Fixed block in a rotary vane actuator: it halts the vane at both ends of a 90 degree swing and carries the seal that divides the cavity. Angles are about the shaft, from the line midway between two air ports.
- Cavity: 28 bore, 19 long, corner radius 1.5. A 12 mm hub turns in its middle.
- Ports: at ±25 degrees in the bore wall, 4.2 across. Air must pass freely from each to the vane.
- Two 3 mm steel pins, parallel to the shaft, at radius 10 and ±95 degrees.
- Vane's end positions: ±135 degrees. Its pads then reach 3.3 from its mid-plane.
- Seal: a rubber frame 1.5 thick at 0 degrees, window 3.7 × 14.7, to be stretched on.
- Blow: 245 N on either stop face.
- Quantity: 5,000 a year.

The blow is modest and the shape is not, so it is injection moulded in acetal and needs no machining.

It is a bow round the hub. Between the heads it is only 3 mm thick at radius 10, which leaves a 2.5 mm channel outside it for the air. The heads are 6.4 mm wide in the 8 mm chamber, so air also passes them to reach the vane.

Each pin sits close behind its stop face, with about 1.6 mm of plastic between. The pin hole is straight for 5 mm in the middle and drafted beyond. On that land 245 N gives 245 / (3 × 5) = 16 MPa, which acetal bears.

The seal's groove is 2 mm wide between 1.5 mm walls. Its floor, 4 × 15 mm, stretches the frame slightly. The part is drafted 0.6 degrees both ways from its middle. Its groove walls stand 0.2 mm off hub and bore, and its ends 0.15 off the end walls.

CAD program (build123d, mm):

```python
"""Stopper. A bow parted at z = 0, with the seal's groove round its middle and a pin close behind each stop face; air flows round it to the vane."""

from math import cos, radians, sin, tan
from build123d import *

LEAD_IN = 0.3  # usual chamfer at the mouth of a bore or thread
BORE_D, BORE_L, BORE_CORNER_R = 28, 19, 1.5  # vane cavity
HUB_D = 12
VANE_T = 5
BUMPER_H = 0.8
SWING = 90
VANE_REST = 180 - SWING / 2
STOP_OFFSET = VANE_T / 2 + BUMPER_H  # each bumper just meets its stop face at the end of the swing; pressed rubber only adds to the angle
STOPPER_PLAY, STOPPER_END_PLAY, STOPPER_DRAFT = 0.2, 0.15, 0.6
STOPPER_WALL, STOPPER_BOW_T, STOPPER_ROOT_R = 1.5, 3, 0.6
STOPPER_HEAD_W, STOPPER_HOLE_D, STOPPER_LAND_L = 6.4, 3.05, 5  # each pin hole is straight in the middle and drafted beyond
PIN_R = 10
PIN_ANGLE = 95
GROOVE_W, GROOVE_DEPTH, GROOVE_CORNER_R = 2, 2, 0.8
CHAMBER_R, CHAMBER_W = (BORE_D + HUB_D) / 4, (BORE_D - HUB_D) / 2


def polar(r, angle):
    return r * cos(radians(angle)), r * sin(radians(angle))


def half_section(*points):
    """The (r, z) outline of a round piece."""
    with BuildSketch(Plane.XZ) as outline:
        Polygon(*points, align=None)
    return outline.sketch


def stopper_section(gap, end_gap, inner_corner_r, outer_corner_r):
    """A section in XZ that stands back from the chamber's walls and is drafted from z = 0."""
    inner, outer, high = HUB_D / 2 + gap, BORE_D / 2 - gap, BORE_L / 2 - end_gap
    lean = high * tan(radians(STOPPER_DRAFT))
    with BuildSketch(Plane.XZ) as outline:
        Polygon((inner, 0), (inner + lean, -high), (outer - lean, -high), (outer, 0), (outer - lean, high), (inner + lean, high), align=None)
        for x, radius in ((inner, inner_corner_r), (outer, outer_corner_r)):
            fillet([outline.vertices().sort_by_distance((x, z, 0))[0] for z in (high, -high)], radius)
    return outline.sketch


r, land, high = STOPPER_HOLE_D / 2, STOPPER_LAND_L / 2, BORE_L / 2 - STOPPER_END_PLAY
mouth = r + (high - land) * tan(radians(STOPPER_DRAFT))
hole = [(0, high), (mouth + LEAD_IN, high), (mouth, high - LEAD_IN), (r, land)]
with BuildPart() as block:
    with BuildSketch() as plan:
        SlotArc(Edge.make_circle(PIN_R, start_angle=0, end_angle=PIN_ANGLE), STOPPER_BOW_T)
        SlotArc(Edge.make_circle(PIN_R, start_angle=PIN_ANGLE, end_angle=VANE_REST), STOPPER_HEAD_W)
        with Locations(Rot(0, 0, VANE_REST) * Pos(0, -STOP_OFFSET)):
            Rectangle(BORE_D, BORE_D, align=(Align.MIN, Align.MIN), mode=Mode.SUBTRACT)  # stop face
        with Locations((CHAMBER_R, GROOVE_W / 2)):
            Rectangle(BORE_D, BORE_D, align=(Align.CENTER, Align.MAX), mode=Mode.SUBTRACT)
            Rectangle(CHAMBER_W + STOPPER_WALL, STOPPER_WALL, align=(Align.CENTER, Align.MIN))  # groove wall
        fillet([v for v in plan.vertices() if abs(abs(Vector(v).length - PIN_R) - STOPPER_BOW_T / 2) < 0.01], STOPPER_ROOT_R)
    extrude(amount=BORE_L / 2)
    draft(block.faces().sort_by(Axis.Z)[1:-1], Plane.XY, STOPPER_DRAFT)
    mirror(about=Plane.XY)
    revolve(stopper_section(STOPPER_PLAY, STOPPER_END_PLAY, LEAD_IN, BORE_CORNER_R).rotate(Axis.Z, -90), Axis.Z, mode=Mode.INTERSECT)
    with Locations(polar(PIN_R, PIN_ANGLE)):
        add(revolve(half_section(*hole, *[(x, -z) for x, z in hole[::-1]]), Axis.Z, mode=Mode.PRIVATE), mode=Mode.SUBTRACT)
    mirror(about=Plane.XZ)
    extrude(stopper_section(GROOVE_DEPTH, GROOVE_DEPTH, GROOVE_CORNER_R, GROOVE_CORNER_R), amount=(GROOVE_W + STOPPER_WALL) / 2, both=True)  # groove floor

result = block.part
```
